Two of a small quadcopter's four rotors turn clockwise as seen from above, and this propeller drives the air for them. It sits directly on a 0.8 mm motor shaft that ends 7 mm above the motor's front face, must clear the motor's housing, which rises 1.1 mm above that face, and has a guard standing 31 mm from the axis. It should lift 9.5 g in hover on as little power as possible and 15 g or more at full throttle, where the motor gives 0.9 mN m at about 25,000 rpm. It will strike walls and furniture, a user should be able to replace it by hand, and 400,000 are needed each year.

Hover power falls as the disc grows, so I use 50 mm of diameter, which keeps 6 mm to the guard. Polypropylene is light and bends in a strike where a brittle plastic would chip, and two blades with a hub come out of a simple mould.

The blade's pitch falls from 33 degrees at the root to 11 at the tip, since the outer sections move faster. The chord is widest, 9.3 mm (9 mm in plan), at a radius of 17.5 mm. The leading edge is the higher one for clockwise rotation. The section is an aerofoil with a round nose and a trailing edge 0.4 mm thick; a sharper edge would be better for the air but harder to fill.

The 4.4 mm hub has a 0.76 mm bore, so it presses onto the shaft with 0.04 mm of interference over about 4 mm. The bore's floor stops on the shaft's end, which sets the hub 2.8 mm above the motor's face, clear of the housing.

The part in FreeCAD (millimetres):

```python
"""Propeller CW. The z axis is the motor's, upward from the floor on which the aircraft stands; the motor's front face is at z = 29.6."""

import math
import FreeCAD as App
import Part
from FreeCAD import Vector

POD_TOP = 30.7
MOTOR_OUT = 7
MOTOR_Z = POD_TOP - 1.1  # the can's front face
SHAFT_END = MOTOR_Z + MOTOR_OUT
PROP_D, PROP_HUB_D, PROP_Z, PROP_TOP, PROP_BORE, BLADE_Z = 50, 4.4, 32.4, 38, 0.76, 35.3
BLADE = [(1, 3.2, 33), (4.5, 5.4, 29), (9, 7.4, 22), (13.5, 8.7, 17), (17.5, 9, 14), (20.8, 8, 12.5), (23.2, 5.8, 11.5), (24.5, 3.4, 11), (PROP_D / 2, 1.2, 11)]  # radius, chord's width in plan, pitch angle
BLADE_NOSE, BLADE_EDGE, BLADE_CROWN = 0.8, 0.4, (1.2, 0.7)


def blade_height(radius_row, y, spin):
    """The height of the chord line: the leading edge is the higher one."""
    return BLADE_Z + spin * y * math.tan(math.radians(radius_row[2]))


spin = -1

up, (root, tip) = Vector(0, 0, 1), BLADE_CROWN
sections = []
for row in BLADE:
    radius, half = row[0], row[1] / 2
    nose, heel, tail = (Vector(radius, y, blade_height(row, y, spin)) for y in (spin * half, -0.6 * spin * half, -spin * half))
    crown = root + (tip - root) * radius / (PROP_D / 2)
    # back and belly are one smooth curve around the nose
    poles = [
        tail + up * (BLADE_EDGE / 2),
        heel + up * crown,
        nose + up * BLADE_NOSE,
        nose - up * (BLADE_NOSE / 2),
        heel - up * (BLADE_EDGE / 2),
        tail - up * (BLADE_EDGE / 2),
    ]
    outline = Part.BSplineCurve()
    outline.buildFromPolesMultsKnots(poles, [4, 2, 4], [0.0, 2.0, 3.0], False, 3)
    sections.append(Part.Wire([outline.toShape(), Part.LineSegment(poles[-1], poles[0]).toShape()]))
blade = Part.makeLoft(sections, True, False, False, 8)

hub = Part.makeCylinder(PROP_HUB_D / 2, PROP_TOP - PROP_Z, Vector(0, 0, PROP_Z))
hub.rotate(Vector(0, 0, 0), Vector(0, 0, 1), 90)  # keeps the seam clear of the blades
hub = hub.makeFillet(0.8, [e for e in hub.Edges if abs(e.CenterOfMass.z - PROP_TOP) < 1e-4])

prop = hub.multiFuse([blade, blade.rotated(Vector(0, 0, 0), Vector(0, 0, 1), 180)]).removeSplitter()

bore = Part.makeCylinder(PROP_BORE / 2, SHAFT_END - PROP_Z, Vector(0, 0, PROP_Z))  # its floor stops it on the shaft
lead_in = Part.makeCone(PROP_BORE / 2 + 0.3, PROP_BORE / 2, 0.3, Vector(0, 0, PROP_Z))
dimple = Part.makeCone(0.4, 0.6, 0.35, Vector(0, 0, PROP_TOP - 0.35))
prop = prop.cut(bore.fuse(lead_in)).cut(dimple)

result = prop
Part.show(result)
```
